Three posts hold the fixed plate of an electromagnetic brake at its distance from the magnet body. They stand on a 70 mm circle, on the magnet's outer pole, each with an M4 steel screw through it.

Between body and plate lie the 5.00 mm armature, a 5.00 mm lined disc, and an air gap that must stay between 0.20 and 0.30 mm, without adjustment. Armature and disc together already vary by ±0.03 mm. The armature slides along the posts in slots 7.2 mm wide, and they keep it from turning: up to 5.5 N m in all. The springs push the plate away with 504 N.

The posts sit in the magnet's field, and should lead no more of it to the plate than the screws do. Temperatures reach 120 °C. At 20,000 brakes a year we need 60,000.

The length is the point of this part: 5.00 + 5.00 + 0.25 = 10.25 mm. Of the ±0.05 mm allowed on the gap, the neighbours use 0.03, so the length gets ±0.02 mm. Turning holds that if both ends are faced.

Plain steel would carry more flux than the screws alone from the outer pole to the plate, which then pulls the armature the wrong way. Stainless 303 is practically non-magnetic, cuts well and doesn't rust in the slots.

An outside of 7 mm leaves 0.1 mm a side in the slots. The armature's torque is 5.5 / 0.035 = 157 N, about 52 N a post, which is small. The bore is 4.5 mm for the M4 screw, and 16 mm² of each end face is left to take its clamping force. The outer edges are chamfered by 0.3 mm.

The model, in CadQuery:

```python
"""Spacer."""

import cadquery as cq

BOND = 0.05
CLEARANCE = {3: 3.4, 4: 4.5, 5: 5.5}
BRAKE_L = 22
BRAKE_BACK_AT = 138
AIR_GAP = 0.25
ARMATURE_T = 5
LINING_T = 1.5
DISC_T = 1.9
PACK_T = DISC_T + 2 * (BOND + LINING_T)  # the linings are ground to this, within 0.02, after they are bonded
SPACER_D = 7
BRAKE_AT = BRAKE_BACK_AT - BRAKE_L
ARMATURE_AT = BRAKE_AT - AIR_GAP - ARMATURE_T
SPACER_AT = ARMATURE_AT - PACK_T
SPACER_L = BRAKE_AT - SPACER_AT

spacer = (
    cq.Workplane("XY")
    .circle(SPACER_D / 2)
    .extrude(SPACER_L)
    .edges("%CIRCLE")
    .chamfer(0.3)
    .faces(">Z")
    .workplane()
    .hole(CLEARANCE[4])
)

result = spacer
```
